A card of 69 x 35 x 0.3 mm has to show on the flat front of a freezer drawer, with at least 45 x 20 mm readable, and be changed from above with the drawer shut. The rack's next sheet then lies 33.4 mm above the holder's centre, and its edge juts 2.7 mm beyond the drawer's front. A wire handle hangs round the holder: from the holder's centre, the inner ends of the wire lie 36.5 mm to each side and 0.3 to 3.3 mm off the front, and its cross wire passes 21.5 mm below or, swung over, above. The holder must stop those wire ends when the handle shifts sideways by half a millimetre. It is washed, autoclaved and cooled to -86 °C. Quantity: 3,000 a year.

The wire ends set the width. At 72 mm the holder's edges lie 0.5 mm from each end and stop the handle's side shift. At 36 mm high, it stays 3.5 mm clear of the cross wire.

It is a 0.5 mm plate of stainless steel 304 with three edges folded forward round a 1.5 mm slot, open at the top. The card drops in and rests in the lower fold. With the drawer shut, 15.4 mm is free above the holder, so the card goes in leaning forward by about 4°, past the edge of the sheet above; its 1.2 mm of play in the slot and a slight bend allow that. The folds reach 9 mm in from the edges, which leaves about 54 x 26 mm of the card in view. They meet in mitres with a small gap, so they don't collide as they close, and the upper inner corners are rounded to 4 mm.

Two spot welds, 36 mm apart, hold the plate to the drawer. They lie in the open area between the folds, where an electrode can reach them. The blank is laser-cut and its edges are folded over a blade.

The part in CadQuery (millimetres):

```python
"""Label holder. A plate with three edges folded forward and mitred; a card drops in from above."""

import cadquery as cq

THIN = 0.5  # sheet thickness
SPOT_D, SPOT_DEPTH = 3, 0.1  # electrode dents, drawn on the pieces although they come with welding
LABEL_W, LABEL_H, LABEL_FOLD = 72, 36, 9
LABEL_SLOT, LABEL_CORNER_R, LABEL_SPOT_PITCH = 1.5, 4, 36
LABEL_EDGE_R = LABEL_SLOT / 2 + THIN
MITRE_GAP = 0.3

x, y = LABEL_W / 2 - LABEL_EDGE_R, LABEL_H / 2 - LABEL_EDGE_R
inner_x, inner_y = LABEL_W / 2 - LABEL_FOLD, LABEL_H / 2 - LABEL_FOLD

plate = (
    cq.Workplane("XY")
    .center(0, LABEL_EDGE_R / 2)
    .rect(2 * x, LABEL_H - LABEL_EDGE_R)
    .extrude(THIN)
)

side_bend = (
    cq.Workplane("YZ", origin=(x, 0, 0))
    .moveTo(LABEL_EDGE_R / 2, THIN / 2)
    .rect(LABEL_H - LABEL_EDGE_R, THIN)
    .revolve(180, (0, LABEL_EDGE_R), (-1, LABEL_EDGE_R))
)
lower_bend = (
    cq.Workplane("XZ", origin=(0, -y, 0))
    .moveTo(0, THIN / 2)
    .rect(2 * (x - MITRE_GAP), THIN)
    .revolve(180, (0, LABEL_EDGE_R), (-1, LABEL_EDGE_R))
)

folds = cq.Workplane("XY", origin=(0, 0, THIN + LABEL_SLOT))
side_fold = (
    folds
    .polyline([(x, -y), (x, LABEL_H / 2), (inner_x, LABEL_H / 2), (inner_x, -inner_y)])
    .close()
    .extrude(THIN)
    .edges("|Z and >Y and <X")
    .fillet(LABEL_CORNER_R)
)
lower_fold = (
    folds
    .polyline([(MITRE_GAP - x, -y), (x - MITRE_GAP, -y),
               (inner_x - MITRE_GAP, -inner_y), (MITRE_GAP - inner_x, -inner_y)])
    .close()
    .extrude(THIN)
)

side = side_bend.union(side_fold)
spots = (
    cq.Workplane("XY", origin=(0, 0, THIN))
    .pushPoints([(-LABEL_SPOT_PITCH / 2, 0), (LABEL_SPOT_PITCH / 2, 0)])
    .circle(SPOT_D / 2)
    .extrude(-SPOT_DEPTH)
)

holder = (
    plate
    .union(side)
    .union(side.mirror("YZ"))
    .union(lower_bend.union(lower_fold))
    .cut(spots)
)

result = holder
```
